Holds the first pivot of a thumb-measuring chain on a printed nylon palm frame. Origin on the pivot axis, which is z; x points to the thumb.

- Frame: a flat seat at z −3.2 in a corner of two low walls, one at x −12.85 and one at y −4.75 (y +4.75 on the left hand). A pilot hole for a 2 mm screw lies at x −10.5, reached from +z.
- Moving yoke: a tongue 3.0 mm thick, which swings from −16° to +44°. Its stops need a flat 4.0 mm behind the axis.
- Bearings: two flanged bushes, 5 mm outside and 1.9 long, with the flanges' inner faces 7.2 apart.
- Encoder lid on the −z side: 7.4 mm bore centred on the axis, seat at z −3.2, M1.6 screw at x −6.2, tail ending at x −8.2.
- Load: 30 N along z, 113 mm out, with the next joint on its stop.
- Worn on the hand, with sweat. Two a pair, 200 a year.

The bushes must be in line and the stop flat square to them, so the fork and its root are milled as one block, 6.4 mm thick and 9 wide. The 3.6 mm slot clears the 3 mm tongue, and its floor, 4 mm behind the axis, takes the yoke's stops.

The knock makes 3.4 N m, which the bushes carry as a couple of 575 N. Beside each seat a cheek has about 5.6 mm² of metal, so it sees roughly 100 MPa, an easy load for 7075-T6.

A raised ring 7.2 mm across on each cheek seats the bush's flange and centres the encoder lid. The root runs back 24 mm, so the frame's corner and the epoxy keep it from turning, and two screws draw it onto the seat. The screws' heads sit on a 1.3 mm step just behind the line where the lid's tail ends. The 0.25 mm gap to the nylon is filled with epoxy at assembly. The joint to the nylon is weaker than the block, and sets the root's length. A root of 12.6 mm with a single screw would tip about its rear edge, 2.1 mm behind the screw, which would be pulled with 30 × 125.6 / 2.1 = 1.8 kN; 5 mm of thread in nylon strips at 0.9 kN at best, and the epoxy on a seat 4 mm long adds little. So the root runs back to x −24, with a second 2 mm screw at x −22, which brings the pull on the more loaded screw down to 30 × 137 × 13.5 / (13.5² + 2²) = 0.3 kN. Further back the frame is open for the little finger's root screws. The frame's designer is asked to run the seat back to x −24, to move the end wall from x −12.85 to x −24.25, to add a pilot hole at x −22, and to fill the pocket at x −16 to −22 for the tenon of the palm pads' carrier and the hole at x −19 for its screw. The designer of that carrier, which begins at x −15, is asked to raise it by 5 mm, since the second screw's head reaches 1.7 mm past its face and the pads' pockets are 2.6 mm deep, and to replace the tenon with a groove over the root. The carrier's screw can't pass down through the root: it leans 22°, and a clear hole for it would leave 0.2 mm of the root's flank, on opposite sides in the two hands. An M1.6 screw through the carrier's side, into a thread across the root at x −18, takes its place. The block fits only with both changes, and is screwed down before the carrier goes on. Whether the fingers and the thumb still close over the raised pads is to be tried in the model.

The model, in CadQuery, has the long root with both screws and the carrier's thread:

```python
"""Base block. The fork of the thumb's first axis: a corner of the palm frame keys its root, and two screws pass through it, with their heads on a step. Its encoder lies on the other side, in the palm frame."""

import cadquery as cq

LEAD_IN = 0.3
SLOT = 3.6
CHEEK = 3.2
EYE_R, FLOOR = 4.5, 4
SPIGOT_D, SPIGOT_Z = 7.2, 3.6
ROOT_SEAT = 5
LID_SCREW = 6.2
LID_TAIL = 2
SMALL = 1.6
LARGE_CLEAR = 2.2
BLOCK_ROOT = 24
BLOCK_SCREWS = [(-10.5, 0), (-22, 0)]
CARRIER_SCREW = (-18, 0, 0.5)  # M1.6, holds the carrier of the palm's pads; drilled through and tapped 4 deep from each flank, to serve either hand
BLOCK_STEP = 1.3


def span(x, y, z):
    """A block between two values on each axis."""
    return cq.Workplane("XY", origin=(x[0], y[0], z[0])).box(x[1] - x[0], y[1] - y[0], z[1] - z[0], centered=False)


def bore(d, half):
    """A reamed hole through a thickness of twice half, with a lead-in at each mouth."""
    return (
        cq.Workplane("XZ")
        .polyline([(0, -half), (d / 2 + LEAD_IN, -half), (d / 2, LEAD_IN - half), (d / 2, half - LEAD_IN), (d / 2 + LEAD_IN, half), (0, half)])
        .close()
        .revolve(360, (0, 0, 0), (0, 1, 0))
    )


fork = (
    cq.Workplane("XY")
    .moveTo(-BLOCK_ROOT, -EYE_R)
    .lineTo(0, -EYE_R)
    .threePointArc((EYE_R, 0), (0, EYE_R))
    .lineTo(-BLOCK_ROOT, EYE_R)
    .close()
    .extrude(CHEEK, both=True)
    .union(cq.Workplane("XY").circle(SPIGOT_D / 2).extrude(SPIGOT_Z, both=True))  # centres the lid
    .cut(span((-FLOOR, EYE_R + 1), (-EYE_R - 1, EYE_R + 1), (-SLOT / 2, SLOT / 2)))
    .cut(bore(ROOT_SEAT, SPIGOT_Z))
    .cut(cq.Workplane("XY").center(-LID_SCREW, 0).circle(SMALL / 2).extrude(CHEEK, both=True))
)

result = (
    fork
    .cut(span((-BLOCK_ROOT, -LID_SCREW - LID_TAIL), (-EYE_R, EYE_R), (CHEEK - BLOCK_STEP, CHEEK)))
    .cut(cq.Workplane("XY").pushPoints(BLOCK_SCREWS).circle(LARGE_CLEAR / 2).extrude(CHEEK, both=True))
    .cut(cq.Workplane("XZ", origin=CARRIER_SCREW).circle(SMALL / 2).extrude(1.5 * EYE_R, both=True))
)
```
